Seal the head of a compressed-air barrel, 12 bar at most, on a field launcher that lives between -10 and 40 °C. The air may carry compressor oil.

The barrel is a square profile, 50 by 50 mm, with a 40 mm bore and M5 threads at ±19.5 mm from its axis in both directions. The bore's mouth has a 0.6 mm chamfer, and grooves in the outer faces come close to it: at the narrowest, only 2.4 mm of end face is left round it. The cap opposite is flat and as large as the barrel. Four M5 screws, tightened to 1.6 N m, draw it on.

Side plates are bolted to the cap and to the rail above, so the tightened joint must be 0.8 mm thick. The piston stays 39 mm short of this joint. One per launcher, 40 a year.

With only 2.4 mm of land at the narrowest place, an O-ring groove would leave no sound edge, so I seal with a flat gasket. NBR stands compressor oil and the cold, and at this number a laser cuts it straight from sheet.

The sheet is 1 mm thick. Pulled down to the 0.8 mm joint it is squeezed by a fifth, which is a sensible squeeze for rubber. At 1.6 N m each M5 screw pulls with roughly 1.6 kN, 6.4 kN in all. Air at 12 bar on the 40 mm bore pushes back with 1.5 kN, so the rubber stays well pressed.

The bore is cut to 40 mm like the barrel's, so it reaches 0.6 mm over the chamfer, which keeps the whole land covered. Once squeezed, the rubber bulges a little into the bore, but the piston never comes that far. Outside it is 49.6 mm square with 2 mm corners, so it does not stick out past the metal while the cap goes on. Once squeezed, its edge swells by about 0.5 mm and stands some 0.3 mm proud of the sides; the side plates, bolted on afterwards, press that lip flat. The screw holes are 5.5 mm and hold it in place while the cap goes on.

The part in FreeCAD (millimetres):

```python
"""Gasket. 1.6 N m on the cap's four screws squeezes it by a fifth."""

import FreeCAD as App
import Part
from FreeCAD import Vector

CLEAR = {3: 3.4, 4: 4.5, 5: 5.5, 6: 6.6, 8: 8.5, 10: 10.5}  # holes that screws pass
CELL = 25
BARREL_BORE = 40
CAP_SCREW = 19.5
GASKET_T = 1
CAP_SCREWS = [(x, y) for x in (-CAP_SCREW, CAP_SCREW) for y in (-CAP_SCREW, CAP_SCREW)]

side = 2 * CELL - 0.4
gasket = Part.makeBox(side, side, GASKET_T, Vector(-side / 2, -side / 2, 0))
corners = [e for e in gasket.Edges if abs(e.Length - GASKET_T) < 1e-6]
gasket = gasket.makeFillet(2, corners)

holes = [Part.makeCylinder(BARREL_BORE / 2, GASKET_T)]
for x, y in CAP_SCREWS:
    holes.append(Part.makeCylinder(CLEAR[5] / 2, GASKET_T, Vector(x, y, 0)))
gasket = gasket.cut(holes)

result = gasket
Part.show(result)
```
